Deck of a folding quadcopter; the battery drops in from above. Millimetres; x from the middle, y toward the tail, z from the ground.

- Lower shell: joint at z 32, 72 wide, tail 45, y −73 to 105.5; 2 mm screws from below at (±24.8, −16), (±26.8, −33), (±13, 95). The first pair also clamps cam plates, top z 34.
- Hinge pin heads: 5.4 across, z 44.3 to 46.3, at (±29, 2); 130 N sideways when a rear arm is forced open.
- Rear arms: below z 43.3 at the pin, swinging from 62.5° to 92° behind abeam; 141 N on each stop, 13.5 from the pin.
- Battery: body 33 × 80 down to z 28, shoulders resting at z 42; hooks 6 wide at (±19.8, 49.5) catch at z 40.7; connector 17.6 × 11 at (0, 8.6).
- Satellite board: top z 42, screws (±9.5, −19).
- Power button: 9.4 across at (0, −19), top z 52.7, with an 11.6 flange below.
- Camera: 20.4 wide, trunnions up to 7.8, axis y −57.5, z 32.

Yearly need: 50,000.

Battery, hinges and button all meet in this piece, so the bay is moulded in one with the skin. PC-ABS at 1.2 mm gives a tough shell, and it parts at the joint line.

The bay hangs from ledges at z 42 that carry the battery's shoulders. A slot through each ledge lets a hook pass, and the corners beneath stay square so that the barb has a flat to catch.

Each pin head enters a socket with three small crush ribs. They take up the play, so the pin is held at its top as well as its foot. Ribs tie the socket to the bay wall and to the nearest screw boss.

A forced rear arm brings 141 N. It meets a 1.4 mm wall end on, which is stiff in that direction.

The skirt's gaps for the arms lean 3° and shut off without slides. The button sits in a dished hole that keeps its flange captive. The camera's notch widens upward by 3° a side for release.

CAD program (build123d, mm):

```python
"""Upper shell."""

import math
from functools import cache
from typing import NamedTuple
from build123d import *

SIDES = (1, -1)
WALL = 1.2
DRAFT = 1  # on walls
BOSS_DRAFT = 0.6  # on bosses, ribs and bores
SHUT_OFF = 3  # on the edges of a gap in a wall, where the mould's halves slide shut on each other
ROUND = 0.6
TIGHT_ROUND = 0.4
PILOT = 0.8  # of a thread-forming screw's diameter
BOSS = 3.6  # round the small screws
LEAD_IN = 0.3
SMALL_SCREW = 1.7
SEAM = 32  # where the two shells meet
CROWN = ((30, 52.3), (0, 52.3), (-20, 51.7), (-35, 50), (-50, 46.8), (-62, 43.3), (-78, 37.4))  # y, z of the deck
DECK = (  # stations from the shoulder to the nose: seam x, y; lower edge of the bevel x, y, z; crest x, y, z
    ((36.2, 28), (35.6, 28, 46), (19.3, 28, 52.3)),
    ((36.1, 4), (35.5, 4, 46), (19.7, 4, 52.3)),
    ((35.2, -12), (34.6, -12, 45.3), (20.2, -12, 52)),
    ((34.5, -35), (33.9, -35, 42.6), (21.3, -35, 50)),
    ((34.1, -54), (33.1, -54, 38.8), (22.4, -53, 46)),
    ((33.5, -63.5), (31.3, -61.7, 37.2), (22, -61, 43.6)),
    ((28.6, -67.8), (27.3, -66.7, 36.2), (20.1, -65.1, 42.2)),
    ((21, -70.7), (20.7, -70, 35.5), (16.5, -67.7, 41.3)),
    ((11, -72.4), (11, -71.9, 35.2), (10, -69, 40.8)),
    ((0, -72.8), (0, -72.3, 35.2), (0, -69.3, 40.7)),
)
SHOULDER, SHOULDER_ANGLE = (22.7, 24.5), 45  # its rear corner, and its slanted edge
PANEL = ((3, 9.6, 52.9), (-15, 10.7, 52.8), (-30, 11.3, 51.9), (-41, 10.8, 50.5), (-52, 9.6, 48.5))  # y, half width and height of the raised panel
SCALLOP = ((-2, 36.2, 45.4), (-8, 32.7, 46.3), (-31, 31.9, 44.1), (-38, 35, 42))  # y, x and z of the scoop along each edge
SCALLOP_SLOPE = 50
TAIL_HALF, TAIL_END, TAIL_BULGE, TAIL_CORNER = 22.7, 105.5, 3.5, 7
HUMP_EDGE, HUMP_TOP, HUMP_HALF, HUMP_END = 47.3, 53, 13.5, 101.3
HUMP_FOOT, HUMP_LEAN = 83, 10
LEDGE = 42
BAY_HALF, BAY_LENGTH, BAY_FLOOR, BAY_CORNER = 16.5, 80.6, 28, 2.5  # at its floor
NECK_HALF, LIP_HALF, LIP_FLOOR = 19.3, 22.2, 48.7  # the two steps between the shoulders
NECK_FRONT = 9  # ahead of here the upper step runs in to the bay's wall, and guides the pack onto its connector
DIMPLE_D, DIMPLE_DEPTH, DIMPLE_AT = 3, 0.2, (19.8, 57.5)  # in each ledge
CHEEK_AT, CHEEK_ANGLE, CHEEK_WIDTH, CHEEK_DEPTH = (28.6, -67.8), 30, 9, 0.9  # the sunk facet on each corner of the nose
SLOT_X, SLOT_Y, SLOT_WIDTH, SLOT_LENGTH = 19.1, 49.5, 2.6, 7  # for the pack's latches
NOTCH_HALF, NOTCH_BACK, NOTCH_DRAFT = 11.1, -47.5, 3
BUTTON_Y = -19
BUTTON_D = 9.4
BUTTON_DISH = 12.6
BUTTON_TOP = 52.7
BUTTON_SEAT = 50.2
SHELL_SCREW = 2
SHELL_BOSS = 4
SHELL_SCREWS = ((26.8, -33), (13, 95))  # beside those at the hinges
HINGE_X, HINGE_Y = 29, 2
PIN_FLANGE_THICK = 1
PIN_HEAD = 5.4
PIN_HEAD_HEIGHT = 2
SOCKET_PLAY, CRUSH_RIB, CRUSH = 0.25, 1, 0.08  # on the diameter of the pin's head
KNUCKLE_TOP = 43.3
UPPER_CHEEK = 43.8
PLATE_Z, PLATE_THICK, PLATE_REACH, PLATE_ANGLE = 31.4, 2.6, 18.5, 257  # the last two from the pin to the plate's screw
HEEL_FLANK = 3.4
REAR_STOP = 13.5
REAR_STOP_FOOT = 38.3


class Arm(NamedTuple):
    angle: float  # from +x, open
    fold: float  # its swing toward the tail
    length: float  # from the pin to the motor
    offset: float  # of its bar from the pin
    half: float  # half its width
    top: tuple  # its back: along, height
    rim: tuple  # its lower edge, on which the cover lies
    cover: float  # where its cover begins, clear of the body
    screws: tuple  # of the cover, along the bar
    braces: tuple  # its crossed ribs, along the bar

    @property
    def cup(self):
        return self.top[-1][1]

    @property
    def sole(self):
        return self.rim[-1][1]


REAR = Arm(62.5, 29.5, 126.5, -1.4, 4.6, ((-9, 48.4), (18, 48.4), (113, 53)), ((-20, 34.3), (21, 34.3), (32, 38.7), (109.5, 42.5), (116, 30.2), (154, 30.2)),
           24, (37, 94), (29, 45, 55.2, 65.5, 75.8, 86, 102))
CAMERA_Y = -57.5
COLLAR_D = 7.8
BLADES_Y = 8.6
CONNECTOR_WIDTH = 17.6
CONNECTOR_LENGTH = 11
SAT_Z = 41
SAT_THICK = 1
SAT_SCREWS = tuple((side * 9.5, BUTTON_Y) for side in SIDES)


def tan(degrees):
    return math.tan(math.radians(degrees))


def polar(radius, degrees):
    return radius * math.cos(math.radians(degrees)), radius * math.sin(math.radians(degrees))


def both_sides(places):
    return [(side * x, y) for x, y in places for side in SIDES]


def shifted(points, by):
    """A run of points, moved to its left."""
    ways = [(Vector(*b) - Vector(*a)).normalized() for a, b in zip(points, points[1:])]
    lefts = [Vector(-way.Y, way.X) for way in ways]
    moves = [(a + b) * (by / (1 + a.dot(b))) for a, b in zip([lefts[0], *lefts], [*lefts, lefts[-1]])]
    return [(x + move.X, y + move.Y) for (x, y), move in zip(points, moves)]


def corners(body, way, least=60):
    """The edges at which a body's faces turn by more than least: its outside corners if way is 1, its inside ones if -1."""
    meeting = {}
    for face in body.faces():
        for edge in face.edges():
            meeting.setdefault(edge, []).append((face.normal_at(edge @ 0.5), edge % 0.5))
    pairs = ((edge, *faces) for edge, faces in meeting.items() if len(faces) == 2)
    return ShapeList(edge for edge, (first, along), (second, _) in pairs if first.get_angle(second) > least and way * first.cross(second).dot(along) > 0)


class Post(BasePartObject):
    """A drafted boss, or the hole that a core pin leaves: d across at the height tip, wider toward the height root."""

    def __init__(self, d, root, tip, draft=BOSS_DRAFT, mode=Mode.ADD):
        way = Plane((0, 0, root), z_dir=(0, 0, tip - root))
        super().__init__(Solid.make_cone(d / 2 + abs(tip - root) * tan(draft), d / 2, abs(tip - root), way), mode=mode)


class Block(BasePartObject):
    """A drafted block or pocket with corner radius r: width x length at the height tip, wider toward the height root."""

    def __init__(self, width, length, r, root, tip, draft=DRAFT, mode=Mode.ADD):
        with BuildPart(mode=Mode.PRIVATE) as block:
            for z in (root, tip):
                grown = abs(tip - z) * tan(draft)
                with BuildSketch(Plane.XY.offset(z)):
                    if r:
                        RectangleRounded(width + 2 * grown, length + 2 * grown, r + grown)
                    else:
                        Rectangle(width + 2 * grown, length + 2 * grown)
            loft(ruled=True)
        super().__init__(block.part, mode=mode)


class Slab(BasePartObject):
    """A plain box between two corners."""

    def __init__(self, low, high, mode=Mode.ADD):
        super().__init__(Solid.make_box(*(b - a for a, b in zip(low, high)), Plane(low)), mode=mode)


HINGE_SCREW = (HINGE_X + polar(PLATE_REACH, PLATE_ANGLE)[0], HINGE_Y + polar(PLATE_REACH, PLATE_ANGLE)[1])
HINGES = both_sides([(HINGE_X, HINGE_Y)])
PIN_TOP = KNUCKLE_TOP + PIN_FLANGE_THICK + PIN_HEAD_HEIGHT


def from_pin(angle, along, across=0):
    """A place near the right hinge, measured in a direction from its pin."""
    return Pos(HINGE_X, HINGE_Y) * Rot(0, 0, angle) * Pos(along, across)


def nose_outline(half, heights, inset):
    """A smooth outline round the nose through the stations of one side, closed straight across the back."""
    whole = lambda points: [*points, *((-x, y) for x, y in points[-2::-1])]
    seam = whole([station[0] for station in DECK])
    runs = [sum(math.dist(a, b) for a, b in zip(seam[:k], seam[1:])) for k in range(len(seam))]
    points = [Vector(x, y, z) for (x, y), z in zip(shifted(whole(half), -inset), [*heights, *heights[-2::-1]])]
    return Wire([Edge.make_spline(points, parameters=runs), Edge.make_line(points[-1], points[0])])


def tail_outline(half, end, z, front=-2):
    """The tail in plan: straight sides, a bowed end and round corners."""
    with BuildSketch(Plane.XY.offset(z)) as outline:
        with BuildLine():
            bow = TAIL_BULGE * (half / TAIL_HALF) ** 2
            Polyline((-half, end - bow), (-half, front), (half, front), (half, end - bow))
            ThreePointArc((half, end - bow), (0, end), (-half, end - bow))
        make_face()
        fillet(outline.vertices().group_by(Axis.Y)[-1], TAIL_CORNER - (TAIL_END - end) / 2)
    return outline.sketch.face()


def deck(inset):
    """The wide front of the upper shell: a bevel all round, a crown that falls to the nose, slanted shoulders."""
    seam, edge, crest = zip(*DECK)
    over = [Vector(*a) + (Vector(*b) - Vector(*a)) * 1.2 for a, b in zip(edge, crest)]
    level = lambda z: [z] * len(DECK)
    outlines = [
        nose_outline(seam, level(SEAM - inset), inset),
        nose_outline([p[:2] for p in edge], [p[2] - 0.65 * inset for p in edge], inset),
        nose_outline([(p.X, p.Y) for p in over], [p.Z - 0.65 * inset for p in over], inset),
        nose_outline([(p.X, p.Y) for p in over], level(60), inset),
    ]
    with BuildPart() as body:
        add(Solid.make_loft(outlines, ruled=True))
        with BuildSketch(Plane.YZ):
            with BuildLine():
                crown = Spline(*shifted(CROWN, inset))
                Polyline(crown @ 1, ((crown @ 1).X, 20), ((crown @ 0).X, 20), crown @ 0)
            make_face()
        extrude(amount=40, both=True, mode=Mode.INTERSECT)
        x, y = SHOULDER
        with BuildSketch(Plane.XY.offset(LIP_FLOOR - 20)):
            rear = [(45, y - (45 - x) * tan(SHOULDER_ANGLE)), (x, y), (-x, y), (-45, y - (45 - x) * tan(SHOULDER_ANGLE))]
            Polygon((-45, -80), (45, -80), *shifted(rear, inset - 20 * tan(DRAFT)), align=None)
        extrude(amount=30, taper=DRAFT, mode=Mode.INTERSECT)
    return body.part


def panel(inset):
    """The raised panel down the middle of the deck."""
    with BuildPart() as body:
        for y, half, z in PANEL:
            with BuildSketch(Plane.XZ.offset(-y)):
                Polygon((half - inset / 2, z - inset), (inset / 2 - half, z - inset), (inset / 2 - half - 5, z - inset - 6), (half + 5 - inset / 2, z - inset - 6), align=None)
        loft()
    return body.part


def scallops(inset):
    """The scoops along the deck's edges."""
    with BuildPart() as scoops:
        for y, x, z in SCALLOP:
            x -= inset / math.sin(math.radians(SCALLOP_SLOPE))
            with BuildSketch(Plane.XZ.offset(-y)):
                Polygon((x - 2, z + 2 * tan(SCALLOP_SLOPE)), (x + 7, z - 7 * tan(SCALLOP_SLOPE)), (x + 7, z + 2 * tan(SCALLOP_SLOPE)), align=None)
        loft(ruled=True)
        mirror(about=Plane.YZ)
    return scoops.part


def saddle(inset):
    """What the pack takes out of the tail above the ledge, up to the leaning face of the hump."""
    with BuildPart() as room:
        with BuildSketch(Plane.YZ) as side:
            run = [(-0.5, 60), (-0.1, LEDGE), (HUMP_FOOT, LEDGE), (HUMP_FOOT + (60 - LEDGE) * tan(HUMP_LEAN), 60)]
            Polygon(*shifted(run, -inset), align=None)
            fillet(side.vertices().group_by(Axis.Y)[0].sort_by(Axis.X)[-1], 2 + inset)
        extrude(amount=30, both=True)
    return room.part


def bay(inset):
    with BuildPart() as room:
        with Locations((0, BAY_LENGTH / 2)):
            Block(2 * (BAY_HALF + inset), BAY_LENGTH + 2 * inset, BAY_CORNER + inset, LEDGE - 0.4 if inset else 60, BAY_FLOOR - inset)
        fillet(room.edges().group_by(Axis.Z)[0], 1.2 + inset)
    return room.part


def notch(inset, far, draft):
    """The camera's notch, widening from the seam toward the height far."""
    with BuildPart() as room:
        with Locations((0, NOTCH_BACK - 20)):
            Block(2 * (NOTCH_HALF + inset), 2 * (20 + inset), 1.5 + inset, far, SEAM + math.copysign(2, SEAM - far), draft)
    return room.part


def cheeks(inset, far):
    """The facets on the corners of the nose, widening from the seam toward the height far."""
    with BuildPart() as facets:
        with Locations(Pos(*CHEEK_AT) * Rot(0, 0, CHEEK_ANGLE) * Pos(0, CHEEK_DEPTH - 3)):
            Block(CHEEK_WIDTH + 2 * inset, 6 + 2 * inset, 0.5 + inset, far, SEAM + math.copysign(2, SEAM - far))
        mirror(about=Plane.YZ)
    return facets.part


@cache
def upper_form(inset):
    """The upper shell as a solid, inset from its skin."""
    with BuildPart() as tail:
        lean = (HUMP_EDGE - SEAM) * tan(DRAFT)
        loft([tail_outline(TAIL_HALF - inset, TAIL_END - inset, SEAM - inset), tail_outline(TAIL_HALF - lean - inset, TAIL_END - 0.6 - inset, HUMP_EDGE - 0.55 * inset),
              tail_outline(HUMP_HALF - 0.3 * inset, HUMP_END - 0.6 * inset, HUMP_TOP - inset)], ruled=True)
        Slab((-30, -5, LEDGE - 3), (30, 10, 60), mode=Mode.SUBTRACT)
        add(saddle(inset), mode=Mode.SUBTRACT)
    with BuildPart() as form:
        add(deck(inset))
        add(panel(inset))
        add(scallops(inset), mode=Mode.SUBTRACT)
        with Locations((0, NECK_FRONT + 11)):
            Block(2 * (NECK_HALF + 2.6 * inset), 22 + 2 * inset, 0, 60, LEDGE - inset, mode=Mode.SUBTRACT)
        with Locations((0, 15)):
            Block(2 * (BAY_HALF + 0.4 + inset), 30 + 2 * inset + 0.3, 0, 60, LEDGE - inset, mode=Mode.SUBTRACT)
            Block(2 * (LIP_HALF + inset), 28 + 2 * inset, 3 + inset, 60, LIP_FLOOR - inset, mode=Mode.SUBTRACT)
        add(tail.part)
        add([notch(inset, 60, NOTCH_DRAFT), cheeks(inset, 60)], mode=Mode.SUBTRACT)
    return form.part


def upper_openings():
    """The gaps in the upper shell's skirt for the rear arms and the camera's trunnions."""
    with BuildPart() as gaps:
        with Locations(*both_sides([(TAIL_HALF + 10.7, 11.2)])):
            Block(20, 26.4, 0, SEAM - 2, UPPER_CHEEK, SHUT_OFF)
        with Locations((0, CAMERA_Y, SEAM)):
            Cylinder(COLLAR_D / 2 + 0.7, 2 * (NOTCH_HALF + 3), rotation=(0, 90, 0))
    return gaps.part


def button_seat(inset):
    """The button's dish, and the hole through it."""
    with BuildPart() as seat:
        with Locations((0, BUTTON_Y)):
            Post(BUTTON_D + 0.5 + 2 * inset, BUTTON_TOP + 0.5, BUTTON_SEAT - 1)
            Post(BUTTON_D + 0.3 + 2 * inset, BUTTON_TOP + 0.5, BUTTON_TOP - 1, draft=55)
    return seat.part


def rear_stops():
    """The walls that the heels of the open rear arms meet edge on, and the ribs that brace the pins' bosses"""
    with BuildPart() as walls:
        with Locations(from_pin(REAR.angle, -REAR_STOP, HEEL_FLANK + 8.5)):
            Block(1.4, 17, 0, 60, REAR_STOP_FOOT, BOSS_DRAFT)
        for angle, reach in ((PLATE_ANGLE, PLATE_REACH), (180, HINGE_X - BAY_HALF - 1)):
            with Locations(from_pin(angle, reach / 2)):
                Block(reach, 1.1, 0, 60, PIN_TOP - PIN_HEAD_HEIGHT + 0.4, BOSS_DRAFT)
        mirror(about=Plane.YZ)
    return walls.part


def pin_socket():
    """The room for a hinge pin's head, which three crush ribs hold without play"""
    mouth = PIN_TOP - PIN_HEAD_HEIGHT + 0.2
    with BuildPart() as socket:
        Post(PIN_HEAD + SOCKET_PLAY, mouth - 0.2, PIN_TOP + 0.2)
        with PolarLocations((PIN_HEAD + CRUSH_RIB - CRUSH) / 2, 3):
            Post(CRUSH_RIB, PIN_TOP + 0.3, mouth - 0.3, mode=Mode.SUBTRACT)
        Post(PIN_HEAD - 2 * CRUSH, mouth, mouth + LEAD_IN + 0.1, draft=45)
    return socket.part


def bay_wall():
    """The outside of the bay, rounded into the ledges"""
    with BuildPart() as wall:
        add(bay(WALL))
        Slab((-NECK_HALF, NECK_FRONT, LEDGE - WALL), (NECK_HALF, BAY_LENGTH - 4, LEDGE - 0.4))
        fillet(corners(wall.part, -1).filter_by(Axis.Y), ROUND)
    return wall.part


def barb_rooms():
    """Where the pack's latches hook under the ledges, the corners stay square"""
    with BuildPart() as rooms:
        with Locations(*both_sides([(SLOT_X, SLOT_Y)])):
            Block(6, SLOT_LENGTH + 1, 0, LEDGE - 3, LEDGE, 3)
        add(upper_form(WALL), mode=Mode.INTERSECT)
        add(bay(WALL), mode=Mode.SUBTRACT)
    return rooms.part


with BuildPart() as room:
    add(upper_form(WALL))
    under_roof = lambda edges: edges.filter_by_position(Axis.Z, SEAM + 2, HUMP_TOP)
    inside = under_roof(corners(room.part, 1))
    fillet(inside.filter_by(lambda edge: not -1 < edge.center().Y < SHOULDER[1] or abs(edge.center().X) > LIP_HALF + 3).filter_by_position(Axis.Y, NOTCH_BACK + 5, TAIL_END), ROUND)
    fillet(under_roof(corners(room.part, 1)).filter_by_position(Axis.Y, -80, NOTCH_BACK + 5), TIGHT_ROUND)
    with BuildPart(mode=Mode.SUBTRACT):  # bosses
        with Locations(*HINGES):
            Post(PIN_HEAD + 2 * WALL, 60, PIN_TOP - PIN_HEAD_HEIGHT + 0.2)
        with Locations(*both_sides([HINGE_SCREW])):
            Post(SHELL_BOSS, 60, PLATE_Z + PLATE_THICK)
        with Locations(*both_sides(SHELL_SCREWS)):
            Post(SHELL_BOSS, 60, SEAM)
        with Locations(*SAT_SCREWS):
            Post(BOSS, 60, SAT_Z + SAT_THICK)
        with Locations((0, BUTTON_Y)):
            Post(BUTTON_DISH, 60, BUTTON_SEAT)
    fillet(under_roof(room.edges(Select.NEW)), ROUND)
    add(rear_stops(), mode=Mode.SUBTRACT)
    with Locations(*both_sides([(TAIL_HALF - 1, 21)])):
        Block(WALL, 9, 0, LEDGE, SEAM, BOSS_DRAFT, mode=Mode.SUBTRACT)  # carries the tail's wall on under the shoulder
with BuildPart() as shell:
    add(upper_form(0))
    add([room.part, upper_openings()], mode=Mode.SUBTRACT)
    add(bay_wall())
    with BuildPart(mode=Mode.SUBTRACT):
        add([bay(0), button_seat(0), barb_rooms()])
        with Locations(*both_sides([(SLOT_X, SLOT_Y)])):
            Block(SLOT_WIDTH, SLOT_LENGTH, 0, LEDGE + 1, LEDGE - WALL, 0)
        with Locations((0, BLADES_Y, BAY_FLOOR)):
            Box(CONNECTOR_WIDTH + 0.6, CONNECTOR_LENGTH + 0.6, 4)
        with Locations(*HINGES):
            add(pin_socket())
        with Locations(*both_sides([DIMPLE_AT])):
            Post(DIMPLE_D, LEDGE + 1, LEDGE - DIMPLE_DEPTH, 3)
        with Locations(*both_sides([HINGE_SCREW, *SHELL_SCREWS])):
            Post(PILOT * SHELL_SCREW - 0.1, SEAM - 1, SEAM + 9)
        with Locations(*SAT_SCREWS):
            Post(PILOT * SMALL_SCREW - 0.1, SAT_Z, SAT_Z + 7)

result = shell.part
```
